Inside a tilting camera head, one piece holds both the zoom camera and the motor that tilts the head. Datum: the crossing of tilt axis (x) and lens axis (z, forward).

- Head: cavity x ±21.5, y ±38, open at the back, front wall at z 16 with a 27 mm lens hole. A pocket for the tilt gear cuts that wall back to z 24 over x 11 to 21.5, y ±22. Two M2.5 threads in that wall at x ±6, y −20.6.
- Zoom camera: 30 × 35 mm, front face at z 11.5, lens barrel 22 mm across, four M2 threads on 23 × 28 mm.
- Motor: 16 mm across, 35 mm long, along x, with a 6 mm boss and two M2 threads 11 mm apart.
- Its pinion (17 teeth, module 0.5, x 17 to 21) walks round a 92-tooth gear on the tilt axis, x 17.2 to 21.2.
- Tooth force up to 43 N.
- The lens must stay centred. Dry; 200 a year.

Gear mesh and lens position both depend on this part, so it is milled from one piece of aluminium, which is also light.

A 4.5 mm plate lies between the zoom camera and the head's front wall. Its snout, 26.95 mm across, enters the lens hole by 2 mm and centres the cradle; two screws then hold it. They don't set its angle: M2.5 screws in 2.9 mm holes, 21.5 mm from the lens axis, have 0.2 mm of play, so the cradle can turn and bring the pinion, 19.1 mm to the side, 0.2 × 19.1/21.5 = 0.18 mm nearer to the gear. The teeth have only 0.125 mm of clearance at their roots and would jam. So these two screws are tightened from the open back once the gear is in, with the cradle turned until the teeth run with slight play. The camera itself has play on the plate: its M2 screws pass through 2.4 mm holes, so the lens can sit 0.2 mm off centre. A 0.5 mm shim all round, between the lens barrel and the plate's 23 mm bore, centres it while they are tightened. The M2 heads are sunk 2.3 mm deep, so the plate lies flat on the wall.

A lug carries the motor at 0.5 × (92 + 17)/2 = 27.25 mm from the tilt axis. Along x there is hardly any room. The motor's tail reaches x −21, 0.5 mm from the wall, so its front stands at x 14. The gear starts at 17.2. The lug fits between them with 2.7 mm of thickness and ends at 16.7. The pinion turns 0.3 mm in front of it, so the motor's screws are countersunk. The tooth force runs parallel to the lug, in the direction in which it is stiff, but 3.75 mm from its middle. That bends the lug with 43 × 3.75 = 161 N mm, which makes about 12 MPa beside the boss hole, little for aluminium.

CAD program (FreeCAD, mm):

```python
"""Module cradle."""

import FreeCAD as App
import Part
from FreeCAD import Vector

CLEAR = {2: 2.4, 2.5: 2.9, 3: 3.4, 4: 4.5, 6: 6.6}  # ISO 273 medium
SLIP = 0.05  # play of a slip fit, taken off the shaft
LEAD = 0.3  # lead-in chamfers
SERVO_D = 16
SERVO_BOSS = 6
SERVO_HOLES = 11
CAVITY_Z = 16
LENS_HOLE = 27
PAN_MODULE = 0.5
PAN_TEETH = 92
PAN_PINION_TEETH = 17
PAN_MOTOR_R = PAN_MODULE * (PAN_TEETH + PAN_PINION_TEETH) / 2
LUG_X = (14, 16.7)
CRADLE_Z = 11.5
ZOOM, ZOOM_SCREWS, CRADLE_SCREWS = (30, 35, 42), (23, 28), [(x, -20.6) for x in (-6, 6)]
X = Vector(1, 0, 0)
Z = Vector(0, 0, 1)


def grid(size):
    return [(a * size[0] / 2, b * size[1] / 2) for a in (-1, 1) for b in (-1, 1)]


def drilled(point, way, *steps, lead=0):
    """A stepped hole down from its place: (diameter, depth) for each step, with a 90 degree lead-in or countersink."""
    tools, depth = [], lead
    if lead:
        r = steps[0][0] / 2
        tools.append(Part.makeCone(r + lead, r, lead, point, way * -1))
    for d, end in steps:
        tools.append(Part.makeCylinder(d / 2, end - depth, point - way * depth, way * -1))
        depth = end
    return tools


def countersunk(point, way, d, depth):
    """Clearance for an ISO 10642 screw."""
    return drilled(point, way, (CLEAR[d], depth), lead=(2.24 * d + 0.1 - CLEAR[d]) / 2)


outline = [(-17, -25), (ZOOM[0] / 2, -25), (ZOOM[0] / 2, 15), (LUG_X[1], 18.5), (LUG_X[1], 36), (6, 36), (6, 19), (-17, 19)]
wire = Part.makePolygon([Vector(x, y, CRADLE_Z) for x, y in outline + outline[:1]])
plate = Part.Face(wire).extrude(Z * (CAVITY_Z - CRADLE_Z))
corners = [Vector(x, y, (CRADLE_Z + CAVITY_Z) / 2) for x, y in ((6, 19), (ZOOM[0] / 2, 15))]
plate = plate.makeFillet(3.5, [e for e in plate.Edges if any((e.CenterOfMass - c).Length < 0.01 for c in corners)])

lug_bottom = -SERVO_D / 2 - 0.5
lug = Part.makeBox(LUG_X[1] - LUG_X[0], 36 - 18.5, CRADLE_Z - lug_bottom, Vector(LUG_X[0], 18.5, lug_bottom))

collar = Part.makeCylinder((LENS_HOLE - SLIP) / 2, CAVITY_Z + 2 - CRADLE_Z, Vector(0, 0, CRADLE_Z))
collar = collar.makeChamfer(LEAD, [e for e in collar.Edges if e.CenterOfMass.z > CAVITY_Z + 1])

cradle = plate.multiFuse([lug, collar]).removeSplitter()

holes = drilled(Vector(0, 0, CAVITY_Z + 2), Z, (23, 10))
for x, y in grid(ZOOM_SCREWS):
    holes += drilled(Vector(x, y, CAVITY_Z), Z, (4.2, 2.3), (CLEAR[2], CAVITY_Z - CRADLE_Z))
for x, y in CRADLE_SCREWS:
    holes += drilled(Vector(x, y, CAVITY_Z), Z, (CLEAR[2.5], CAVITY_Z - CRADLE_Z))
holes += drilled(Vector(LUG_X[1], PAN_MOTOR_R, 0), X, (SERVO_BOSS, LUG_X[1] - LUG_X[0]))
for way in (-1, 1):
    holes += countersunk(Vector(LUG_X[1], PAN_MOTOR_R, way * SERVO_HOLES / 2), X, 2, LUG_X[1] - LUG_X[0])
for hole in holes:
    cradle = cradle.cut(hole)

result = cradle.removeSplitter()
Part.show(result)
```
